Job: the upper eye of a pull rod that links a microscope arm's tail to its counterweight. Datum: the middle of the eye, on its bore axis.

- Turns on a Ø20 shaft in two sealed ball bearings 6804 (20 × 32 × 7), one flush with each end.
- A spacer tube, Ø25 outside, stands between the inner rings.
- Sits in a fork whose inner faces are at ±27 mm, with a 1 mm ring on each side.
- The rod, a stainless tube Ø28 × 1.5, meets it square to the bore at the middle and will be notched to suit.
- Pull along the rod: up to 1.4 kN, with slow swinging by hand.
- Visible, and wiped with disinfectant.
- Needed: 100 a year.

Fork and rings leave 54 − 2 = 52 mm, which is the eye's length. I turn it from stainless 304 bar, since it is welded to a stainless tube and stays unpainted.

The outside is Ø45. That leaves 6.5 mm of wall round the Ø32 bearings, enough to weld on and still bore true afterwards. The seats, 7 mm deep, are finished only after welding, as the heat pulls the eye out of round. They are 0.01 mm under size, so the outer rings sit tight.

Between them the bore is Ø29. Its shoulders catch 1.5 mm of each outer ring, and the Ø25 spacer passes with 2 mm all round. Each bearing takes about 0.7 kN. The ends have 0.5 mm chamfers, which also lead the bearings in.

CAD program (build123d, mm):

```python
"""Rear head."""

import math
from build123d import *

FLIP = Rot(180, 0, 0)
CUT = Mode.SUBTRACT
DOWN = (Align.CENTER, Align.CENTER, Align.MAX)
BEARINGS = {6804: (20, 32, 7), 6902: (15, 28, 7), 6206: (30, 62, 16), 7004: (20, 42, 12)}
LEAD_IN = 0.5
BEARING_FIT = 0.01
REAR_HEAD_D = 45
REAR_HEAD_HALF = 26


def outline(*points):
    """A face through corners (x, y); a third size rounds that corner or, if negative, chamfers it."""
    ends = []
    for before, point, after in zip(points[-1:] + points[:-1], points, points[1:] + points[:1]):
        p, size = Vector(point[:2]), point[2] if len(point) > 2 else 0
        a, b = (Vector(before[:2]) - p).normalized(), (Vector(after[:2]) - p).normalized()
        half = math.radians(a.get_angle(b)) / 2
        back = size / math.tan(half) if size > 0 else -size
        crown = p + (a + b).normalized() * (size / math.sin(half) - size) if size > 0 else None
        ends.append((p + a * back, crown, p + b * back))
    edges = []
    for (start, crown, end), following in zip(ends, ends[1:] + ends[:1]):
        if start != end:
            edges.append(Edge.make_line(start, end) if crown is None else Edge.make_three_point_arc(start, crown, end))
        if end != following[0]:
            edges.append(Edge.make_line(end, following[0]))
    face = Face(Wire(edges))
    return face if face.normal_at().Z > 0 else -face


def spun(*points, mode=Mode.ADD):
    """Revolves the profile (r, z) about the z axis."""
    revolve(Plane.XZ.location * outline(*points), Axis.Z, mode=mode)


def drill(places, d, depth, pointed=False):
    with Locations(*places):
        Cylinder(d / 2, depth, align=DOWN, mode=CUT)
        if pointed:
            with Locations((0, 0, -depth)):
                Cone(0, d / 2, 0.3 * d, align=DOWN, mode=CUT)


def seat(places, d, depth):
    """A fitting bore with its lead-in."""
    drill(places, d, depth)
    with Locations(*places):
        Cone(d / 2, d / 2 + LEAD_IN, LEAD_IN, align=DOWN, mode=CUT)


def ends(half):
    """The middles of the two end faces of a piece that lies about z = 0."""
    return [Pos(0, 0, half), FLIP * Pos(0, 0, half)]


def bearing_eye(d, half, number):
    """A round eye with a seat for a ball bearing in each end. The seats are bored once its frame is welded."""
    bore, outside, width = BEARINGS[number]
    shoulder = outside / 2 - (outside - bore) / 8
    spun((shoulder, -half), (d / 2, -half, -LEAD_IN), (d / 2, half, -LEAD_IN), (shoulder, half))
    seat(ends(half), outside - BEARING_FIT, width)


with BuildPart() as eye:
    bearing_eye(REAR_HEAD_D, REAR_HEAD_HALF, 6804)

result = eye.part
```
